When a scooter's handlebar is at its lowest, the aluminium stem's open lower end, the datum here, hangs 8 mm above a steel steerer whose end is a ring of 25.4 mm outside and 19 mm inside. We need the piece that fills that gap and also guides the stem in the column, which has a 25.6 mm bore; it has to go in from below without tools and stay in. The stem is 24 mm outside and 21 mm inside, with a ridge along its back whose rounded edges come to 6.7 mm behind the axis, and a 4.5 mm hole in front, 11 mm up; expect 500 N downward from a leaning child, 400 N sideways with the bar raised, and 60,000 pieces a year.

Sliding on painted steel and snapping into a hole both suit nylon 6, moulded in one piece.

Below the stem's end a skirt 25.3 mm across and 8 mm high runs in the column with 0.3 mm of play. Its 2 mm wall stands on the steerer's ring: 500 N over about 134 mm2 is 3.7 MPa. Sideways, 400 N over 25 x 8 mm is 2 MPa.

Above it, a hollow plug reaches 14 mm up the stem. It is cut flat behind, 6.4 mm from the axis, to pass the ridge, so it can only go in the right way round. In front, two slits free an arm with a 4.2 mm catch that stands 0.6 mm proud. The catch slopes on top, so it slides in by hand, and is square below, so it stays. A flat on the skirt keeps the gate's stub off the column.

The model, in FreeCAD:

```python
"""Stem foot."""

import math

import FreeCAD as App
import Part
from FreeCAD import Vector

COLUMN_D = 28
COLUMN_WALL = 1.2
COLUMN_BORE = COLUMN_D - 2 * COLUMN_WALL
STEM_D = 24
RIDGE_H = 2.8
FOOT_H, FOOT_L, FOOT_T, FOOT_PLAY = 8, 14, 2, 0.3
CATCH_D, CATCH_Z, CATCH_H = 4.5, 11, 0.6  # the foot's catch, in a hole of the stem
TUBE_WALL = 1.5
DRAFT = 1
GATE_FLAT = 0.7  # keeps a gate's stub off the bore round it

r, bore = (COLUMN_BORE - FOOT_PLAY) / 2, STEM_D / 2 - TUBE_WALL
draft = math.tan(math.radians(DRAFT))


def plug(z, height, inset, top_inset):
    """The plug's solid from height z up: a cone with a flat on its +y side."""
    radius = bore - 0.05
    flat = bore - RIDGE_H - 1.3
    cone = Part.makeCone(radius - inset, radius - top_inset, height, Vector(0, 0, z))
    # the cone's seam goes to +y, where the flat removes it
    cone = cone.rotated(Vector(0, 0, 0), Vector(0, 0, 1), 90)
    beyond_flat = Part.Face(Part.makePolygon([
        Vector(-bore, flat - inset, z),
        Vector(-bore, bore, z),
        Vector(-bore, bore, z + height),
        Vector(-bore, flat - top_inset, z + height),
        Vector(-bore, flat - inset, z),
    ])).extrude(Vector(2 * bore, 0, 0))
    return cone.cut(beyond_flat)


catch = Part.makeCylinder(CATCH_D / 2 - 0.15, STEM_D)
# lies along -y, with its seam on top
catch.Placement = App.Placement(
    Vector(0, 0, CATCH_Z),
    App.Rotation(Vector(0, 0, 1), Vector(-1, 0, 0), Vector(0, -1, 0)),
)
catch_tip = Part.makeCone(
    bore + CATCH_H, bore - 0.3, CATCH_D, Vector(0, 0, CATCH_Z - CATCH_D / 2)
)
catch = catch.common(catch_tip)

foot = Part.makeCone(r - 0.1, r, FOOT_H, Vector(0, 0, -FOOT_H)).cut(
    Part.makeCone(
        r - FOOT_T, r - FOOT_T - 0.1, FOOT_H - FOOT_T, Vector(0, 0, -FOOT_H)
    )
)
gate_flat = Part.Face(Part.makePolygon([
    Vector(r - GATE_FLAT, -r, 0),
    Vector(r - GATE_FLAT - FOOT_H * draft, -r, -FOOT_H),
    Vector(r + 1, -r, -FOOT_H),
    Vector(r + 1, -r, 0),
    Vector(r - GATE_FLAT, -r, 0),
])).extrude(Vector(0, 2 * r, 0))
hollow = plug(
    -FOOT_T,
    FOOT_L + FOOT_T,
    FOOT_T - 0.3 + (FOOT_L + FOOT_T) * draft,
    FOOT_T - 0.3,
)
slits = []  # two slits free the catch's arm
top = FOOT_T / 2
bottom = top - (FOOT_L - FOOT_T) * draft
for x in (-CATCH_D, CATCH_D):
    outline = Part.makePolygon([
        Vector(x - top, -bore / 2, FOOT_L),
        Vector(x - bottom, -bore / 2, FOOT_T),
        Vector(x + bottom, -bore / 2, FOOT_T),
        Vector(x + top, -bore / 2, FOOT_L),
        Vector(x - top, -bore / 2, FOOT_L),
    ])
    slits.append(Part.Face(outline).extrude(Vector(0, -bore, 0)))

result = (
    foot.cut(gate_flat)
    .fuse(plug(0, FOOT_L, 0, FOOT_L * math.tan(math.radians(0.6))))
    .fuse(catch)
    .cut(hollow)
    .cut(slits)
    .removeSplitter()
)
Part.show(result)
```
